- Function: holds the two decks of a small racing quadcopter 25 mm apart, and serves as the mast for soft plastic mounts.
- Each deck is 1.5 mm thick and is fixed by an M2 x 6 screw from outside, so 4.5 mm of screw enters each end.
- Mounts with 3.8 mm bores are pushed on over one end. They must then neither turn nor creep under vibration.
- Load: about 13 N of compression in a hard landing.
- The upper deck comes off for repairs, so the upper thread is used often.
- Quantity: four per craft, 2,000 a year.

Compression is trivial: 13 N on the threaded ring section of 9.4 mm² is 1.4 MPa. Grip and threads decide the design.

A diameter of 4 mm stretches the 3.8 mm bores by 0.2 mm, and leaves 1 mm of wall round an M2 thread. It is also a stock bar size, and the outside needs no turning down as long as the knurl is cut: a rolled one raises the metal, and would leave the post thicker than 4 mm. A diamond knurl over the full length bites into the soft mounts and stops them turning. The 0.2 mm chamfers lead them on.

Each end is tapped 5.5 mm deep, 1 mm more than the screw enters, in a 1.6 mm hole 7 mm deep that gives the tap room. The middle 11 mm stays solid. I use 6061-T6, since it turns and anodises well and the load asks for nothing stronger.

The model, in FreeCAD:

```python
"""Post. Diamond-knurled over its length, so that the TPU sleeves grip (the model leaves the knurl out); tapped M2 at both ends."""

import FreeCAD as App
import Part
from FreeCAD import Vector

M2 = 2
POST_D, POST_L, POST_CHAMFER = 4, 25, 0.2
POST_DRILL, POST_THREAD_L, POST_HOLE_L = 1.6, 5.5, 7

post = Part.makeCylinder(POST_D / 2, POST_L)
post = post.makeChamfer(POST_CHAMFER, [e for e in post.Edges if isinstance(e.Curve, Part.Circle)])
for end, inward in ((Vector(0, 0, POST_L), Vector(0, 0, -1)), (Vector(0, 0, 0), Vector(0, 0, 1))):
    post = post.cut(Part.makeCylinder(M2 / 2, POST_THREAD_L, end, inward))
    post = post.cut(Part.makeCylinder(POST_DRILL / 2, POST_HOLE_L, end, inward))

result = post
Part.show(result)
```
